A safety scanner looks out through a slot across the nose of a driverless carrier. This part closes the back of the slot and ties the nose's floor to the frame. Datum: nose front, centre line, top of the floor plate.

Requirements:
- Fill the height of 115 between the floor plate and the cover above.
- Leave the scanner, whose axis is at y = 55, a free view of 250°. Its body and plug reach back to y = 102.
- Meet two frame arms, 40 square, at x = ±60, whose ends are at y = 123 and 75 to 115 up.
- Meet the side rails, whose outer faces are at x = ±342, from y = 310 aft.
- Finish flush with the outside of the skirt below, x = ±345. Side panels start at y = 401.
- Keep out of a circle of radius 94 about each caster, at (±240, 350).
- Pass a 6 mm scanner lead through a grommet for a 20 mm hole, on the centre line, 24 up.
- 200 a year, welded into a steel frame.

A view of 250° means that the wall must fall back at 35° on each side. I use one strip of 3 mm S235, laser-cut and bent four times, rather than several pieces with welds in plain sight.

The middle is flat at y = 120 and 166 wide between its bends, so both arms land on it square, and the scanner's plug has 18 mm behind it. From x = ±85 the wings run back at 35° and reach the sides at y = 302. Their rear faces stay 96.5 from the caster axes. A second bend of 55° turns each end aft along the outside of its side rail, to y = 399. There it can be welded to the rail, and it stops 2 mm short of the side panel.

The inside bend radius is 3, equal to the sheet. The only hole is the 20 mm one for the grommet.

The part in build123d (millimetres):

```python
"""Slot wall."""

import math
from build123d import *

half_width = 345
seam_y = 400  # middle of the gap between this wall's ends and the side panels
seam_gap = 1
band_z = 195
base_z = 80
base_t = 3
wall_y, wall_flat, wall_angle = 120, 85, 35  # the back of the scanner's slot
scanner_lead_z = 104
grommet_hole = 20
UP = (0, 0, 1)
FRONT = (0, -1, 0)
UNDER = (Align.CENTER, Align.CENTER, Align.MAX)


def tan(a):
    return math.tan(math.radians(a))


cowl_end = seam_y - seam_gap
wing_y = wall_y + (half_width - wall_flat) * tan(wall_angle)


def facing(at, way, x=None):
    """The place of something whose own z points that way."""
    return Plane(at, x_dir=x, z_dir=way).location


def holes(points, way, d, depth):
    """Holes from points on a face that looks that way."""
    with Locations(*[facing(p, way) for p in points]):
        Cylinder(d / 2, depth, align=UNDER, mode=Mode.SUBTRACT)


def rounded_path(points, radii):
    """Straights and arcs along points, with a radius at each corner."""
    points = [Vector(p) for p in points]
    edges, last = [], points[0]
    for before, corner, after, r in zip(points, points[1:], points[2:], radii):
        way_in, way_out = (corner - before).normalized(), (after - corner).normalized()
        lead = r * tan(way_in.get_angle(way_out) / 2)
        edges += [Edge.make_line(last, corner - way_in * lead), Edge.make_tangent_arc(corner - way_in * lead, way_in, last := corner + way_out * lead)]
    return [*edges, Edge.make_line(last, points[-1])]


def strip(points, t, r):
    """Section of bent sheet: one face runs through points, the metal lies to its left, r is the inside radius."""
    near = [Vector(p) for p in points]
    lefts = [Vector(UP).cross(b - a).normalized() for a, b in zip(near, near[1:])]
    far = [p + (m + n) * (t / (1 + m.dot(n))) for p, m, n in zip(near, lefts[:1] + lefts, lefts + lefts[-1:])]
    outside = [m.cross(n).Z > 0 for m, n in zip(lefts, lefts[1:])]
    section = Face(Wire([*rounded_path(near, [r + t * o for o in outside]), Edge.make_line(near[-1], far[-1]),
                         *rounded_path(far, [r + t * (not o) for o in outside]), Edge.make_line(far[0], near[0])]))
    return section if section.normal_at().Z > 0 else -section


def mirrored(half):
    """An outline from its right or left half."""
    return [*half, *[(-x, y) for x, y in half[::-1]]]


with BuildPart() as wall:
    extrude(strip(mirrored([(-half_width, cowl_end), (-half_width, wing_y), (-wall_flat, wall_y)]), base_t, base_t), amount=band_z - base_z)
    holes([(0, wall_y, scanner_lead_z - base_z)], FRONT, grommet_hole, base_t)

result = wall.part
```
